Each wheel of a delivery robot has a hole in its middle through which the axle nut is reached, and this part covers it. The hole is 30 mm in diameter for the first 4 mm below the wheel's face, with a small lead-in, and then widens to 32 mm down to 9 mm. The axle's end stands 7 mm proud of the face. The nut's hexagon stays within 21 mm diameter, and its 26 mm flange lies more than 8 mm below the face. Wheel screws leave a radius of 25 mm free. It goes on and comes off by hand or with a screwdriver, many times, and sees kerb scrapes and splash. 100 a year.

A hundred a year is too few for a mould, and a snap fit needs a tough plastic, so I print it in PA12 powder.

Six fingers, parted by 3 mm slots, reach through the 30 mm neck and catch behind it with barbs 0.4 mm proud of the neck. The barbs slope both ways, so the cap snaps in and can come off whole. But a skirt that lay flat on the wheel's face all round would give a screwdriver no way in, as the barbs leave it only 0.3 mm of play. So the skirt's lower edge has a notch 6 mm wide and 1.5 mm high, right through its wall, to lever the cap off.

The fingers are 1.2 mm thick, but curved in section, so their inner edges lie 1.3 mm from the neutral axis, not 0.6. If they began at the wheel's face, only about 5 mm would bend, at over 6% strain each time. So they spring from the dome, 5 mm above the face, inside a separate skirt. Twice the length brings the strain down to about 1.6%, which PA12 still takes many times.

The skirt, 34 mm across, rests on the face and hides the edge of the hole. The dome's ceiling is 8.5 mm up, which clears the axle's end by 1.5. The fingers end 8 mm down, just short of the nut's flange and outside it. Sloping shoulders let scrapes slide off.

CAD program (CadQuery, mm):

```python
"""Hub cap. Its six snap fingers spring from the dome, inside the skirt; their barbs slope both ways."""

import cadquery as cq

root = 5
cap = (
    cq.Workplane("XZ")
    .polyline([
        (13.6, -8), (14.4, -8), (15.4, -5), (15.4, -4.7), (14.8, -4.1), (14.8, root), (15.7, root), (15.7, 0),
        (17, 0), (17, root + 1), (14, 10.5), (0, 10.5), (0, 8.5), (11.5, 8.5), (13.6, root),
    ])
    .close()
    .revolve(360, (0, 0), (0, 1))
    .edges(">Z")
    .fillet(3)
)

slots = cq.Workplane("XY").workplane(offset=root).polarArray(14, 0, 360, 6).rect(3, 3).extrude(-root - 8)
cap = cap.cut(slots)

# notch for a screwdriver, through the skirt only
notch = cq.Workplane("XY").workplane(offset=1.5).center(16.5, 0).rect(3, 6).extrude(-1.5)
cap = cap.cut(notch)

result = cap
```
